The base frame under a machine's control cabinet. Datum: floor level and the middle of the cabinet's width; y runs backward from the door opening.

- Carries the cabinet's floor sheet, 550 mm wide, from y = -20 to 360, with its underside at 100 mm. Cabinet mass is 95 kg.
- Stands round an anchor plate, 546 x 376 x 8 mm. The anchors, at x = ±200 and y = 200 and 320, are tightened from behind.
- A cable bundle comes down through the cabinet floor at x = -195, y = 90 and leaves to the left. It is 63 mm wide and 40 mm high, centred about 44 mm above the floor.
- The mains cable arrives from behind.
- Swept floor with wood dust; knocks from shoes and brooms.
- 60 a year.

The load is small, so access decides the shape: anchors and mains cable from behind, machine cables to the left.

A strip of 2 mm DC01, 100 mm high, is laser-cut flat and folded into a frame of 550 x 380 mm. The front and sides run their full length. At the back two returns of 80 mm stiffen the free ends and leave a 390 mm opening for the spanner and the mains cable. A closed frame would need a hatch there.

The left side has a window of 100 x 66 mm for the bundle, with 15 mm corner radii. It leaves at least 12 mm all round the cables, and its lower edge lies 2 mm above the anchor plate. Ten slots of 36 x 12 mm run along the front.

The frame is welded to the anchor plate and the cabinet's floor, then powder-coated with them.

The model, in build123d:

```python
"""Plinth."""

from build123d import *

CABINET_W = 550
CABINET_D = 360
PLINTH_H = 100
PLINTH_T = 2
DOOR_D = 20
WAY_AT = (-195, 90)
PLINTH_WAY, PLINTH_WAY_Z = (100, 66), 43
PLINTH_VENT, PLINTH_VENTS, PLINTH_VENT_Z = (36, 12), [47 * (k - 4.5) for k in range(10)], 66
UP = (0, 0, 1)
FORE = (0, -1, 0)
AFT = (0, 1, 0)
LEFT = (-1, 0, 0)
RIGHT = (1, 0, 0)


def on(point, z=UP, x=None):
    """A place at the point, with its z axis that way."""
    return Location(Plane(point, x_dir=x or (AFT if abs(z[0]) > 0.9 else RIGHT), z_dir=z))


def front(x, y, z):
    """A place whose z axis points to the cabinet's front, and whose y axis points up."""
    return on((x, y, z), FORE)


def slab(w, h, z0, z1, r, place=Location(), mode=Mode.ADD):
    """A plate with round corners."""
    with BuildSketch(Plane(place * Pos(0, 0, z0))) as outline:
        RectangleRounded(w, h, r)
    extrude(outline.sketch, amount=z1 - z0, mode=mode)


def bent_strip(points, t, r, z0, z1, place=Location()):
    """Sheet folded along the z axis of a place: it lies to the left of the points, and all its folds turn one way."""
    ways = [(Vector(b) - Vector(a)).normalized() for a, b in zip(points, points[1:])]
    lefts = [Vector(-w.Y, w.X) for w in ways]
    mitres = [lefts[0], *[(a + b) / (1 + a.dot(b)) for a, b in zip(lefts, lefts[1:])], lefts[-1]]
    far = [Vector(p) + mitre * t for p, mitre in zip(points, mitres)]
    radii = (r + t, r) if ways[0].cross(ways[1]).Z > 0 else (r, r + t)
    plane = Plane(place * Pos(0, 0, z0))
    with BuildSketch(plane) as section:
        Polygon(*points, *[(p.X, p.Y) for p in reversed(far)], align=None)
        for corners, radius in zip((points[1:-1], far[1:-1]), radii):
            fillet([v for v in section.vertices() if any((Vector(v.X, v.Y) - Vector(c)).length < 0.01 for c in corners)], radius)
    extrude(section.sketch, amount=z1 - z0, dir=plane.z_dir)


half, t = CABINET_W / 2, PLINTH_T
with BuildPart() as part:
    bent_strip([(80 - half, CABINET_D), (-half, CABINET_D), (-half, -DOOR_D), (half, -DOOR_D), (half, CABINET_D), (half - 80, CABINET_D)], t, t, 0, PLINTH_H)
    for x in PLINTH_VENTS:
        slab(*PLINTH_VENT, -t, 0, 4, front(x, -DOOR_D, PLINTH_VENT_Z), Mode.SUBTRACT)
    slab(*PLINTH_WAY, -t, 0, 15, on((-half, WAY_AT[1], PLINTH_WAY_Z), LEFT), Mode.SUBTRACT)

result = part.part
```
